When power fails in a robot's wrist, a sprung pin must catch the motor shaft. This part gives the pin something to catch.

Heights start at the floor of the pocket it turns in.

- The pocket's radius is 21.7 mm.
- The shaft is Ø15. Bronze faces of Ø21 clamp the part on both sides with 50 N, the lower one at height 0.5 mm. It must turn on the shaft when overloaded.
- The pin is Ø3 mm, 20 mm from the axis. Lifted, its tip is at 2.5 mm; released, it crosses the part's plane in 1.2 ms.
- The shaft turns at up to 6,060 rpm.
- Once the pin is down, the shaft may turn at most 90° before it is held.
- The clamp slips at 0.14 N m.
- Clean and dry; shims make up the clamp's height.
- 9,000 a year.

Ninety degrees of free turn allows four arms and no fewer. More arms would catch sooner, but the pin needs time to drop. At 20 mm radius the rim runs at 12.7 m/s. Four arms leave about 25 mm of travel for the pin, or 2.0 ms. Six would leave under 1.2 ms, and the pin could bounce off.

Force is small: 0.14 N m at 20 mm is 7 N. On an arm 6.6 mm wide at the hub and 1.5 mm thick that gives about 5 MPa. Repeated blows and rubbing matter more, so the star is C45 steel, hardened.

- Arms taper to 3 mm and end at 21 mm radius, 0.7 mm inside the pocket.
- The Ø24 hub covers the bronze faces, and its Ø15.2 bore turns freely on the shaft.
- At 1.5 mm thick it lies 0.5 mm under the lifted pin.

A flat outline at 9,000 a year suits stamping.

The part in OpenSCAD (millimetres):

```openscad
// Small brake star. Z = 0 is its underside, 0.5 mm above the pocket's floor.

$fn = 96;
eps = 0.01;

SHAFT_D = 15;
STAR_T = 1.5;
STAR_ARMS = 4;
STAR_ROOT_W = 7;
STAR_TIP_W = 3;
STAR_HUB_D = 24;

pin_r = 20;  // brake pin
star_r = pin_r + 1;
root = STAR_HUB_D / 2 - 1;
fillet_r = 1;

module arm() {
    polygon([
        [root, -STAR_ROOT_W / 2],
        [star_r, -STAR_TIP_W / 2],
        [star_r, STAR_TIP_W / 2],
        [root, STAR_ROOT_W / 2]
    ]);
}

module star() {
    circle(d = STAR_HUB_D);
    for (i = [0 : STAR_ARMS - 1])
        rotate(45 + i * 360 / STAR_ARMS)
            arm();
}

// rounds the outer corners, then the inner ones
module rounded(r) {
    offset(r = -r) offset(delta = r)
        offset(r = r) offset(delta = -r)
            children();
}

difference() {
    linear_extrude(STAR_T)
        rounded(fillet_r)
            star();
    translate([0, 0, -eps])
        cylinder(r = SHAFT_D / 2 + 0.1, h = STAR_T + 2 * eps);
}
```
